Two instruments and their leads stand on the flat deck of an outdoor robot and need a rainproof cover that also carries a whip aerial, in a 22.3 mm hole 62 mm to the right of centre and 92 mm behind it, with 40 mm free below. Four brackets, 155 mm high, stand on the diagonals; their outer faces are 303 mm from the centre at deck level, lean inward by 13°, and have M4 threads at ±25 mm, 85 and 140 mm up. The cover's lower edge presses 1 mm into an eight-sided foam ring, 3 mm thick and 600 to 622 mm across its flats. Two covers are made a year.

An eight-sided cover follows the foam ring and lays a flat side against each bracket. It is one laser-cut blank of 2 mm 5052 aluminium, which folds without cracking and needs no tool of its own. All eight sides fold down by 77° and so lean at the brackets' 13°.

The top is 530 mm across and the foot 610 mm, which puts the edge within the foam. At 175 mm high, the top's underside clears the brackets by 18 mm. The sides end 2 mm above the deck, so the edge sinks 1 mm into the foam. The eight corner seams are welded shut and dressed, because rain would enter there. Sixteen 4.5 mm holes take the bracket screws from outside.

CAD program (CadQuery, mm):

```python
"""Turret. z = 0 is the outside of its top, 175 above the deck; seen from the robot's front, x runs to the right and y to the back."""

import math
import cadquery as cq

SHEET, BEND_R = 2, 2
FOAM_GAP = 2
TURRET_HALF, TURRET_H, TURRET_LEAN = 265, 175, 13
CLEAT_SCREW_T, CLEAT_SCREW_Z = 25, (85, 140)
AERIAL_AT = (62, 92)
PANEL_HOLE = 22.3
CLEARANCE = {3: 3.4, 4: 4.5, 5: 5.5, 6: 6.6, 8: 9, 10: 11}


def octagon(half, diagonal):
    side = diagonal * math.sqrt(2) - half
    return [(half, -side), (half, side), (side, half), (-side, half), (-half, side), (-half, -side), (-side, -half), (side, -half)]


def make_flange(flat_half, setback, length, angle, t=SHEET, r=BEND_R, gap=0.25):
    """The bend and the leaf of the side that looks along x."""
    a = math.radians(angle)
    half_edge = flat_half * math.tan(math.pi / 8)

    def on_bend(radius, turn):
        return flat_half + radius * math.sin(turn), radius * math.cos(turn) - r - t

    def half_width(h):
        return half_edge + (r * math.sin(a) + h * math.cos(a)) * math.tan(math.pi / 8) - gap

    bend = (
        cq.Workplane("XZ")
        .moveTo(*on_bend(r + t, 0))
        .threePointArc(on_bend(r + t, a / 2), on_bend(r + t, a))
        .lineTo(*on_bend(r, a))
        .threePointArc(on_bend(r, a / 2), on_bend(r, 0))
        .close()
        .extrude(half_edge, both=True)
    )
    top, bottom = half_width(0), half_width(length - setback)
    leaf = (
        cq.Workplane(turret_side())
        .polyline([(-top, -setback), (-bottom, -length), (bottom, -length), (top, -setback)])
        .close()
        .extrude(-t)
    )
    return bend.union(leaf)


def turret_side():
    """The outside of the face that looks along x, with its local y running up the slope to the top."""
    lean = math.radians(TURRET_LEAN)
    return cq.Plane(origin=(TURRET_HALF, 0, 0), xDir=(0, 1, 0), normal=(math.cos(lean), 0, math.sin(lean)))


def turret_screws():
    """On the outside of the face that looks along x."""
    lean = math.radians(TURRET_LEAN)
    return [(t, (z - TURRET_H) / math.cos(lean)) for z in CLEAT_SCREW_Z for t in (-CLEAT_SCREW_T, CLEAT_SCREW_T)]


def make_turret():
    # As folded: its eight corners are then TIG-welded shut and dressed
    lean = math.radians(TURRET_LEAN)
    angle = 90 - TURRET_LEAN
    length = (TURRET_H - FOAM_GAP - SHEET * math.sin(lean)) / math.cos(lean)
    setback = (BEND_R + SHEET) * math.tan(math.radians(angle) / 2)
    flat_half = TURRET_HALF - setback

    turret = cq.Workplane("XY").polyline(octagon(flat_half, flat_half)).close().extrude(-SHEET)
    flange = make_flange(flat_half, setback, length, angle)
    for a in range(0, 360, 45):
        turret = turret.union(flange.rotate((0, 0, 0), (0, 0, 1), a))

    screws = (
        cq.Workplane(turret_side())
        .pushPoints(turret_screws())
        .circle(CLEARANCE[4] / 2)
        .extrude(SHEET, both=True)
    )
    for a in range(45, 360, 90):
        turret = turret.cut(screws.rotate((0, 0, 0), (0, 0, 1), a))

    aerial = cq.Workplane("XY").center(*AERIAL_AT).circle(PANEL_HOLE / 2).extrude(-SHEET)
    return turret.cut(aerial)


result = make_turret()
```
